Coolant in a processor cooler has to go between the fins, not over them. Please design the loose seal that lies on the fin tips; each cooler takes two, so 3,000 a year.

Heights count from the tips. The fins are 0.4 mm thick at 0.8 pitch and run parallel to the seal's short side. Above them is a seat 66.8 x 15.6 mm with 3.2 mm corners. Along each long edge a hard land, 2 mm wide, sits at 1.6 mm. Between the lands the roof is at 2.2 mm. At one end the roof is open for 7 mm of the length, from one long edge to 9.6 mm inward.

The pressure across the seal is about 1 kPa. It lives in water-glycol up to 60 °C and must not push hard enough to bow the finned plate. A fitter drops it in by hand.

Soft enough to follow the tips, stiff enough to bridge 0.4 mm gaps: NBR of 70 Shore, which suits this coolant up to 60 °C.

A thickness of 2 mm is squeezed to 1.6 under the lands, or 20%. Between them the 2.2 mm roof leaves 0.2 mm free, so only two narrow strips push on the fins. Each strip is 1.7 mm wide, because the plate is 0.3 mm smaller than its seat all round. That play also gives the squeezed edge somewhere to go.

The outline is 66.2 x 15 mm with 2.9 mm corners, which follow the seat. It is cut from sheet with a steel-rule die, so the thickness is simply the stock's. The shape is symmetrical and can't be fitted the wrong way round. Under the open part of the roof one edge is unpressed, but the other land still seals the full length.

The part in CadQuery (millimetres):

```python
"""Rubber plate."""

import cadquery as cq

FIN_T = 0.4
FIN_PITCH = 0.8
FINS = 83
FIELD_L = (FINS - 1) * FIN_PITCH + FIN_T
WET_L = FIELD_L + 2 * (FIN_PITCH - FIN_T)
WET_R = 3.2
SEAT_W = 15.6
RUBBER_T = 2
RUBBER_PLAY = 0.3
RUBBER_L, RUBBER_W, RUBBER_R = WET_L - 2 * RUBBER_PLAY, SEAT_W - 2 * RUBBER_PLAY, WET_R - RUBBER_PLAY

result = (
    cq.Workplane("XY")
    .rect(RUBBER_L, RUBBER_W)
    .extrude(RUBBER_T)
    .edges("|Z")
    .fillet(RUBBER_R)
)
```
